We tighten a roller chain by pressing a plastic roller against its side. I need the pin that carries the roller.

Measure from the face of the post. An 8 mm thick steel plate slides on that face, and the pin stands out from it for good. The chain's middle runs 59.6 mm from the face, and the chain is 14 mm wide over its plates. The roller is 16 mm in diameter and 17 mm long, with a 10.2 mm bore. It must turn freely, stay on the pin and come off for replacement. A guard stands 95 mm from the face.

With a worn chain and the drive at its peak, the roller pushes sideways with 300 N. Damp greenhouse air. Two per machine, 40 a year.

I turn it from S355 bar in three steps. A 10 mm spigot fits through the plate and is welded there. A 14 mm body runs from the plate to 51 mm, where its shoulder sets the roller centred on the chain. A 10 mm journal carries the roller.

The journal is 17.6 mm long for a 17 mm roller, so a washer and an M6 screw in the tapped end hold the roller without pinching it. The pin ends at 68.6 mm, well inside the guard.

The push acts 51.5 mm out from the plate, so the moment there is 15.5 N m. That is 57 MPa in the 14 mm body, and 157 MPa in the 10 mm spigot if the weld gave no help. S355 covers both. Pin and plate are zinc plated together.

The part in CadQuery (millimetres):

```python
"""Tension pin."""

import cadquery as cq

JOCKEY_L = 17
JOCKEY_AT = 51
JOCKEY_PIN = 10
TENSION_T = 8

start = 0.5
end = JOCKEY_AT + JOCKEY_L + 0.6
edge = 0.5

# A stepped shaft, with a lead-in chamfer at each end
pin = (
    cq.Workplane("XY", origin=(0, 0, start))
    .circle(JOCKEY_PIN / 2)
    .extrude(end - start)
    .faces("<Z or >Z")
    .chamfer(edge)
)
collar = (
    cq.Workplane("XY", origin=(0, 0, TENSION_T))
    .circle(14 / 2)
    .extrude(JOCKEY_AT - TENSION_T)
)

# Blind thread, with the core drilled three pitches deeper
d, depth, pitch = 6, 12, 1
result = (
    pin.union(collar)
    .faces(">Z")
    .workplane()
    .circle(d / 2)
    .cutBlind(-depth)
    .faces(">Z")
    .workplane()
    .circle((d - pitch) / 2)
    .cutBlind(-(depth + 3 * pitch))
)
```
